Please design the bridge that spans the turning disc of a hand mill, holds the shaft's outer end and takes the thrust of the setting screw. Distances run outward from the body's ear faces, where it is bolted on.

- Ears: M6 cup-head bolts with 6.4 mm square necks, 70 mm either side of the shaft. Two 4 mm dowels, 57 mm either side, enter 4.1 mm holes in the ears.
- Shaft's nose: 11.8 mm across, from 35 to 49.5 mm out. It turns, and slides 0.5 mm out and 2 mm in. A shoulder at 35 mm must stop against the bridge after that 0.5 mm.
- Setting screw: M8 × 1.25, on the shaft's axis; its tip works between 50 and 52.5 mm out.
- Keep clear: the disc, 92 mm across, to 21 mm out; its nut and pin, 46 mm across, to 35 mm out.

The screw can push outward with 1,500 N. Meal must fall freely from the disc's rim. Washed wet, near food; 50,000 a year.

The 1,500 N bends this bridge between bolts 140 mm apart. Just outside the middle that is 750 N × 57 mm on a section 22 × 12 mm: about 80 MPa. Grey iron is too weak for that with a margin, so it is ductile iron, sand cast lying flat and tinned.

The bar is 13.5 mm deep at the middle and tapers outward as the bending falls off. Its front is plain: the pattern is drawn up and down, and the sand in any panels sunk there would lock it in. Panels 2 mm deep would save only about 17 g, and raise the stress to about 115 MPa. The legs stand 52.5 mm from the shaft, 6.5 mm clear of the disc, and are only 22 mm high, so most of the rim stays open for meal.

A boss in the middle holds a 12 mm bearing, reamed 15 mm deep, and behind it 12.5 mm of M8 thread. Its inner face, at 35.5 mm, is the shaft's stop. The dowels are pressed into the feet and centre the bearing. Broached 6.8 mm square holes keep the bolts from turning while their nuts are tightened by hand.

The model, in FreeCAD:

```python
"""Yoke. X runs along the shaft from the ear faces; outward is negative."""

import math

import FreeCAD as App
import Part
from FreeCAD import Vector

DRAFT = 2
BLEND = 3
STOCK = 1.5
REAM = 0.3
EAR_TIP = 80
BOLT_Y = 70
DOWEL_IN = 6
DOWEL_Y = 57
DOWEL_SEAT = 3.97
YOKE_H, YOKE_IN, YOKE_OUT, YOKE_FOOT = 22, 52.5, 60, 6
BAR_IN, BAR_END, BAR_MID, YOKE_END, YOKE_BOSS_D = -36, -43.5, -49.5, -65, 19
BAR_PAD, NOSE_D, NOSE_REAMED, NOSE_DEEP, NOSE_LEAD_IN = -35.5, 12, 15, 17, 0.7  # bearing of the shaft's nose
SQUARE, SPOT_D = 6.8, 16  # for the bolt's neck and head
FINENESS = dict(d=8)

X = Vector(1, 0, 0)


def rod(d, start, end, y=0):
    """A cylinder along X."""
    return Part.makeCylinder(d / 2, end - start, Vector(start, y, 0), X)


def outline(points, radius, low, high, inset=0):
    """A closed wire through counterclockwise points, moved inward by inset.

    The corners that lie between low and high in X are rounded.
    """
    points = [Vector(x, y, 0) for x, y in points]
    corners = []
    for i, point in enumerate(points):
        back = (points[i - 1] - point).normalize()
        ahead = (points[(i + 1) % len(points)] - point).normalize()
        turn = ahead.cross(back).z  # positive at outer corners
        corner = point + (back + ahead) * (inset / turn)
        if low < point.x < high:
            r = radius - math.copysign(inset, turn)
            half_angle = back.getAngle(ahead) / 2
            setback = r / math.tan(half_angle)
            middle = (back + ahead).normalize() * (r / math.sin(half_angle) - r)
            corners.append((corner + back * setback, corner + middle, corner + ahead * setback))
        else:
            corners.append((corner,))
    edges = []
    for i, corner in enumerate(corners):
        if len(corner) == 3:
            edges.append(Part.Arc(*corner).toShape())
        following = corners[(i + 1) % len(corners)]
        edges.append(Part.LineSegment(corner[-1], following[0]).toShape())
    return Part.Wire(edges)


def yoke_casting():
    """The yoke as it leaves the sand, parted on XY."""
    side = [(BAR_IN, YOKE_IN), (STOCK, YOKE_IN), (STOCK, EAR_TIP), (-YOKE_FOOT - 1, EAR_TIP),
            (-YOKE_FOOT - 1, YOKE_OUT), (BAR_END, YOKE_OUT)]
    other_side = [(x, -y) for x, y in reversed(side)]
    plan = [(BAR_MID, 0), *other_side, *side]
    parting = outline(plan, 2.5, BAR_END - 1, -1)
    top = outline(plan, 2.5, BAR_END - 1, -1, YOKE_H / 2 * math.tan(math.radians(DRAFT)))
    top.translate(Vector(0, 0, YOKE_H / 2))
    half = Part.makeLoft([parting, top], True, True)
    top_face = max(half.Faces, key=lambda face: face.CenterOfMass.z)
    half = half.makeFillet(1, top_face.Edges)
    casting = half.fuse(half.mirror(Vector(0, 0, 0), Vector(0, 0, 1)))
    # boss for the setting screw, flared into the bar
    boss = outline(
        [(YOKE_END - STOCK - 1, 0), (BAR_PAD + STOCK + 1, 0), (BAR_PAD + STOCK, YOKE_BOSS_D / 2),
         (BAR_MID + 2, YOKE_H / 2 - 0.3), (BAR_MID - 2, YOKE_BOSS_D / 2),
         (YOKE_END - STOCK, YOKE_BOSS_D / 2 - 1)],
        4 * BLEND, BAR_MID - 3, BAR_MID - 1,
    )
    return casting.fuse(Part.Face(boss).revolve(Vector(0, 0, 0), X, 360)).removeSplitter()


yoke = yoke_casting().common(
    Part.makeBox(-YOKE_END, 2 * EAR_TIP + 10, 2 * YOKE_H, Vector(YOKE_END, -EAR_TIP - 5, -YOKE_H))
)
yoke = (
    yoke.cut(rod(2 * YOKE_BOSS_D, BAR_PAD, 0))
    .cut(rod(NOSE_D, BAR_PAD - NOSE_REAMED, 0))
    .cut(rod(NOSE_D - REAM, BAR_PAD - NOSE_DEEP, 0))
    .cut(rod(FINENESS["d"], YOKE_END, 0))
)
lead_in = Part.makeCone(
    NOSE_D / 2, NOSE_D / 2 + NOSE_LEAD_IN, NOSE_LEAD_IN,
    Vector(BAR_PAD - NOSE_LEAD_IN, 0, 0), X,
)
yoke = yoke.cut(lead_in)
for y in (DOWEL_Y, -DOWEL_Y):
    yoke = yoke.cut(rod(DOWEL_SEAT, -DOWEL_IN - 0.5, 0, y))
for y in (BOLT_Y, -BOLT_Y):
    yoke = yoke.cut(
        Part.makeBox(YOKE_FOOT, SQUARE, SQUARE, Vector(-YOKE_FOOT, y - SQUARE / 2, -SQUARE / 2))
    )
    yoke = yoke.cut(rod(SPOT_D, BAR_END, -YOKE_FOOT, y))

result = yoke.removeSplitter()
Part.show(result)
```
